- Sits on a small DC motor's shaft and drives a crown gear at 4:1.
- Shaft: steel, 2.0 mm, knurled, ending 9.5 mm from the motor's front face, which is the datum.
- Crown gear: 32 teeth, module 0.5, 20° pressure angle. Its axis crosses the shaft's at right angles, 14 mm from the datum. Its teeth lie 5.0 to 6.1 mm from the datum; their tips are 1.6 mm and their roots 2.8 mm from the shaft's axis.
- On the opposite side another gear may come within 2.75 mm of the shaft's axis.
- A hub on the crown gear begins 10.3 mm from the datum.
- Up to 9,600 rpm and 2.5 N mm at stall, in grease.
- 12,000 a year.

A 4:1 step from 32 teeth leaves eight, which is few. I shift the profile by +0.3 to thicken the tooth feet. The tip is 5.24 mm across: it clears the crown's roots by 0.18 mm and the gear opposite by 0.13 mm, and still dips 1 mm into the crown's teeth.

The mesh uses only 1.1 mm of length, but the pinion is 5 mm long to give the press fit enough grip. With its end flush with the shaft's, it runs from 4.5 to 9.5 mm and stops short of the crown's hub.

The bore is 1.97 mm, a press of 0.03 mm. There is only about 0.5 mm of wall between bore and tooth root, so a tighter press would risk splitting it.

The tooth load is small, 2.5 / 2 = 1.25 N. Moulded acetal carries it and runs quietly against the crown.

CAD program (CadQuery, mm):

```python
"""Motor pinion. z = 0 is its end nearer the motor, 4.5 mm from the motor's front face; +z runs toward the shaft's end."""

from math import acos, cos, pi, radians, sin, tan
import cadquery as cq

PRESS = 0.03
MODULE, PRESSURE_ANGLE, BACKLASH = 0.5, radians(20), 0.05
MOTOR_TEETH = 8
SHIFT, DEDENDUM = 0.3, 1.35
MOTOR_PINION_L, MOTOR_PINION_D = 5, 5.24  # with all play taken up, the contact ratio on the crown is 1.08 to 1.24 across its face
ROTOR_SHAFT = 2


def half_tooth(teeth, shift, radius):
    """Half the angle that an involute tooth takes up at that radius."""
    base = MODULE * teeth / 2 * cos(PRESSURE_ANGLE)
    angle = acos(base / max(radius, base))
    return (pi / 2 + 2 * shift * tan(PRESSURE_ANGLE) - BACKLASH / MODULE) / teeth + tan(PRESSURE_ANGLE) - PRESSURE_ANGLE - tan(angle) + angle


def gear_outline(teeth, shift, tip):
    """Involute teeth, with a tooth on +x."""
    pitch = MODULE * teeth / 2
    root = pitch - MODULE * (DEDENDUM - shift)
    foot = max(root, pitch * cos(PRESSURE_ANGLE))

    def flank(radius, side, turn):
        angle = turn + side * half_tooth(teeth, shift, radius)
        return radius * cos(angle), radius * sin(angle)

    outline = cq.Workplane("XY").moveTo(*flank(foot, -1, 0))
    for k in range(teeth):
        middle = k * 2 * pi / teeth
        following = middle + 2 * pi / teeth
        outline = (
            outline
            .threePointArc(flank((foot + tip) / 2, -1, middle), flank(tip, -1, middle))
            .lineTo(*flank(tip, 1, middle))
            .threePointArc(flank((foot + tip) / 2, 1, middle), flank(foot, 1, middle))
            .lineTo(*flank(root, 1, middle))
            .lineTo(*flank(root, -1, following))
        )
        if k < teeth - 1:
            outline = outline.lineTo(*flank(foot, -1, following))
    return outline.close()


pinion = (
    gear_outline(MOTOR_TEETH, SHIFT, MOTOR_PINION_D / 2)
    .extrude(MOTOR_PINION_L)
    .faces(">Z")
    .workplane(origin=(0, 0, 0))
    .hole(ROTOR_SHAFT - PRESS)
)

result = pinion
```
